We need 60,000 a year of the moving half of some saltwater fishing pliers: lower jaw and upper handle in one. In mm behind the pivot axis, then off the jaw line toward its own handle, it turns on a 5.9 shoulder (0, 0) and must stop after 22° against a 3 mm pin, 1.6 proud, at (6.4, 1.2) when shut. A latch pivoted at (13.3, -5.6) lies at 47° to the jaw line; it is 4.8 wide and ends in an upright thumb fold, 10.4 to 11 along, that this half must clear. Its lug, 7.2 to 9.4 along the latch and reaching 3.9 to the side, must hold this half shut and swing out by 21°. A 0.8 spring wire hooks in at (43.2, 5.7), a 2.5 lanyard cord at (99.6, 9.7), and a soft handle is moulded on. The fixed half has a ring-opening tooth 45.15 ahead, teeth from 43 to 36.6, sleeve seats of 1 and 1.5 at 34.5 and 32.8, and a crossing blade from 16.7 to 7.6; hook wire of 0.7 and 1 must be bent too. The hand squeezes 70 back, with 300 N to crimp or cut and 200 N with the work at the tips.

The jaw has to be hard and the handle core stiff, so the whole half is stainless 420, stamped from 3 mm strip, hardened and ground to 2.9 mm. A 1.4 mm joggle brings the nose into line with its partner, and the plain tip is thinned to 1.5 mm to enter small split rings.

The pivot bore is reamed to 6 mm. Beside it is a short curved groove, blind, 3.4 mm wide and 1.8 deep, whose end meets the pin at 22°; 1.1 mm of steel stays over it.

The latch notch has slanted walls that follow the lug's swing. The loaded wall stands nearly square to the line back to the latch's pivot, so the pull can't push the lug out.

Slots of 0.8 and 1.2 mm in the outer edge take the hook wire. The narrow one is a weak spot: crimping at 300 N gives about 520 MPa nominal there, and its root may yield locally. The 1.5 mm sleeve seat is another: 200 N with the work at the tips gives about 560 MPa nominal across the jaw there.

CAD program (CadQuery, mm):

```python
"""Front half."""

import cadquery as cq
from math import cos, degrees, radians, sin, tan

STRIP, GRIND = 3, 0.1  # strip, and what is ground off its inner face
PLATE = STRIP - GRIND
JOGGLE = PLATE - STRIP / 2  # brings both noses into one plane
JOGGLE_X, GROUND_X = -20, -19.2
JOGGLE_ANGLE, JOGGLE_R = 12, 5
TIP_X = -45
TIP_R = 0.15  # kept small, so that a ring's inner turn lies on the flat beside the tooth
TIP_T, TIP_TAPER = 1.5, 10  # the tips are thinned from both sides, to enter small rings
BLADE_TIP, BLADE_ROOT, BLADE_LAP, EDGE_ANGLE = -16.7, -7.6, 1.2, 66
BEVEL_W = PLATE / tan(radians(EDGE_ANGLE))
SET_ANGLE = 0.15  # ahead of the pivot each inner face leans toward the other, so that the bare edges rub as they cross
JAW_RELIEF = 0.15  # the jaw face falls away behind the serrations, so that these and the tips meet first
CORNER_R = 0.6  # inside corners of jaw and latch notch
SEATS = [(-34.5, 1), (-32.8, 1.5)]  # crimp seats: x, diameter
SERRATION_X, SERRATION_PITCH, SERRATIONS = -43, 0.8, 8
SERRATION_END = SERRATION_X + SERRATIONS * SERRATION_PITCH
SERRATION_H, SERRATION_R = 0.2, 0.3
SLOTS = [(-14.6, -6.6, 0.8), (-11.9, -7.1, 1.2)]  # x, y of the round end, width
BORE = 6  # reamed
SHANK_Y, SHANK_END = 4, 45.3
KEY_HOLES, KEY_D = [(25, 9), (39, 10.5), (56, 17.3), (94, 14.6)], 3.6  # punched; the grip keys through them
LANYARD, LANYARD_D = (99.6, 9.7), 3.2
OPENING, STOP_R = 22, 6.5
PIN_D = 3
PIN_PROUD = 1.6
GROOVE_W, GROOVE_DEPTH = PIN_D + 0.4, PIN_PROUD + 0.2
GROOVE_START = degrees((GROOVE_W - PIN_D) / 2 / STOP_R) - OPENING / 2  # this end meets the pin; the other stays clear of it
RIVET_X = 13.3
RIVET_Y = 5.6
LATCH_ANGLE = 47
LATCH_PLACE = cq.Location((RIVET_X, -RIVET_Y, 0), (0, 0, 1), LATCH_ANGLE)
LATCH_W = 4.8
LATCH_T = 0.6
LATCH_R = 0.9
LUG_X, LUG_W = 7.2, 2.2
LUG_Y = LATCH_W / 2 + LATCH_R  # the lug's bend starts outside the arm's edge
NOTCH_MOUTH, NOTCH_FLOOR = LATCH_W / 2 + 0.05, LUG_Y + LATCH_T + 0.4
COIL_R = 2.35
COIL_X = 28.5
LEG_ANGLE, LEG_R, LEG_BOW, HOOK_HOLE = 23, 45, 19, 1.2
HOOK_R = 1.2


def polar(radius, angle):
    return cq.Vector(radius * cos(radians(angle)), radius * sin(radians(angle)))


LEG_ROOT = cq.Vector(COIL_X, 0) + polar(COIL_R, LEG_ANGLE + 90)
LEG_END = LEG_ROOT + polar(2 * LEG_R * sin(radians(LEG_BOW / 2)), LEG_ANGLE - LEG_BOW / 2)
HOOK_AT = LEG_END + polar(HOOK_R, LEG_ANGLE - LEG_BOW)


def by_latch(x, y, radius=0):
    """A corner of the front half, placed from the shut latch."""
    point = (LATCH_PLACE * cq.Location((x, y, 0))).toTuple()[0]
    return point[0], point[1], radius


def serrations(side):
    """Corners of a jaw's teeth; those of the other side mesh with them."""
    peaks = [(SERRATION_X + (k + 0.5) * SERRATION_PITCH / 2, side * (-1) ** k * SERRATION_H / 2, SERRATION_R) for k in range(2 * SERRATIONS)]
    return [(SERRATION_X, 0, SERRATION_R / 2), *peaks, (SERRATION_END, 0, SERRATION_R / 2)]


BLADE = [(BLADE_TIP, -JAW_RELIEF, CORNER_R), (BLADE_TIP, BLADE_LAP, 0)]  # the rear half's blade is the same
HEEL = [(BLADE_ROOT, BLADE_LAP, 1.5), (0.6, 11.2, 8.5), (33, 14.7, 12)]
TANG_OUTER = [(43, 20.5, 15), (58, 22.6, 60), (88, 18.6, 30), (96.5, 20, 2.5)]
TANG_INNER = [(104, 8.5, 2.5), (100, 5.5, 2.5), (91, 10.8, 20), (70, 12.5, 100), (SHANK_END, 12.5, 2.5)]
SHANK = [(SHANK_END, SHANK_Y, 2)]
RELIEF = [(24, SHANK_Y, 20), (19.1, 4.7, 0.5)]  # room for the thumb fold
NOTCH = [by_latch(LUG_X + LUG_W + 0.8, NOTCH_MOUTH, 0.3), by_latch(LUG_X + LUG_W + 0.25, NOTCH_FLOOR, CORNER_R),
         by_latch(LUG_X - 0.7, NOTCH_FLOOR, CORNER_R), by_latch(LUG_X + 0.2, NOTCH_MOUTH, 0.3)]  # its walls follow the lug's swing
CATCH = [by_latch(5.5, NOTCH_MOUTH, 0.5), (14.4, 1.2, 0.8)]
BACK = [(2.6, -8.4, 18), (-5.3, -9.7, 10)]
PLAIN_TIP = [(-35, -4, 30), (TIP_X, -0.8, 0.3), (TIP_X, 0, TIP_R)]


def outline(corners, plane="XY"):
    """A closed polyline through corners of x, y, radius."""
    arcs = []
    for i, (x, y, radius) in enumerate(corners):
        corner = cq.Vector(x, y)
        if not radius:
            arcs.append((corner, None, corner))
            continue
        back = (cq.Vector(*corners[i - 1][:2]) - corner).normalized()
        ahead = (cq.Vector(*corners[(i + 1) % len(corners)][:2]) - corner).normalized()
        half_angle = back.getAngle(ahead) / 2
        length = radius / tan(half_angle)
        middle = corner + (back + ahead).normalized() * (radius / sin(half_angle) - radius)
        arcs.append((corner + back * length, middle, corner + ahead * length))

    first = arcs[-1][2]
    wire = cq.Workplane(plane).moveTo(first.x, first.y)
    for start, middle, end in arcs:
        wire = wire.lineTo(start.x, start.y)
        if middle is not None:
            wire = wire.threePointArc(middle, end)
    return wire.close()


# joggled strip, ground on its inner face with the blade's set
nose_x = JOGGLE_X - JOGGLE / tan(radians(JOGGLE_ANGLE))
miter = STRIP / 2 * tan(radians(JOGGLE_ANGLE / 2))
taper = tan(radians(TIP_TAPER))
wedge_x = TIP_X - TIP_T / 2 / taper  # where the two sides of the thinned tip would meet
full_x = wedge_x + STRIP / 2 / taper
strip = outline([
    (wedge_x, 0, 0),
    (full_x, -STRIP / 2, 0),
    (nose_x + miter, -STRIP / 2, JOGGLE_R + STRIP),
    (JOGGLE_X + miter, -GRIND, JOGGLE_R),
    (GROUND_X, -GRIND, 0),
    (GROUND_X, GROUND_X * tan(radians(SET_ANGLE)), 0),
    (0, 0, 0),
    (120, 0, 0),
    (120, PLATE, 0),
    (JOGGLE_X - miter, PLATE, JOGGLE_R + STRIP),
    (nose_x - miter, STRIP / 2, JOGGLE_R),
    (full_x, STRIP / 2, 0),
], "XZ").extrude(30, both=True)

part = (
    outline(BLADE + HEEL + TANG_OUTER + TANG_INNER + SHANK + RELIEF + NOTCH + CATCH + BACK + PLAIN_TIP + serrations(1))
    .extrude(STRIP, both=True)
    .intersect(strip)
)

holes = (
    cq.Workplane("XY")
    .pushPoints(KEY_HOLES).circle(KEY_D / 2)
    .pushPoints([LANYARD]).circle(LANYARD_D / 2)
    .pushPoints([HOOK_AT]).circle(HOOK_HOLE / 2)
    .pushPoints([(0, 0)]).circle(BORE / 2)
)
for x, d in SEATS:
    holes = holes.pushPoints([(x, 0)]).circle(d / 2)
part = part.cut(holes.extrude(STRIP, both=True))

# bevel, with a round run-out
bevel = cq.Workplane("YZ", origin=(BLADE_ROOT - BEVEL_W, BLADE_LAP, 0))
bevel_section = [(0, 0), (0, PLATE), (-BEVEL_W, PLATE)]
part = part.cut(bevel.polyline(bevel_section).close().extrude(BLADE_TIP - BLADE_ROOT))
part = part.cut(bevel.polyline(bevel_section).close().revolve(180, (0, 0), (0, 1)))

for x, y, width in SLOTS:
    part = part.cut(cq.Workplane("XY").pushPoints([(x, y - 2)]).slot2D(4 + width, width, 90).extrude(STRIP, both=True))

# stop groove
groove_end = GROOVE_START + OPENING
groove_middle = GROOVE_START + OPENING / 2
inner_r, outer_r = STOP_R - GROOVE_W / 2, STOP_R + GROOVE_W / 2
groove_from = polar(inner_r, GROOVE_START)
groove = (
    cq.Workplane("XY")
    .moveTo(groove_from.x, groove_from.y)
    .threePointArc(polar(inner_r, groove_middle), polar(inner_r, groove_end))
    .threePointArc(polar(STOP_R, groove_end) + polar(GROOVE_W / 2, groove_end + 90), polar(outer_r, groove_end))
    .threePointArc(polar(outer_r, groove_middle), polar(outer_r, GROOVE_START))
    .threePointArc(polar(STOP_R, GROOVE_START) + polar(GROOVE_W / 2, GROOVE_START - 90), groove_from)
    .close()
    .extrude(GROOVE_DEPTH)
)

result = part.cut(groove)
```
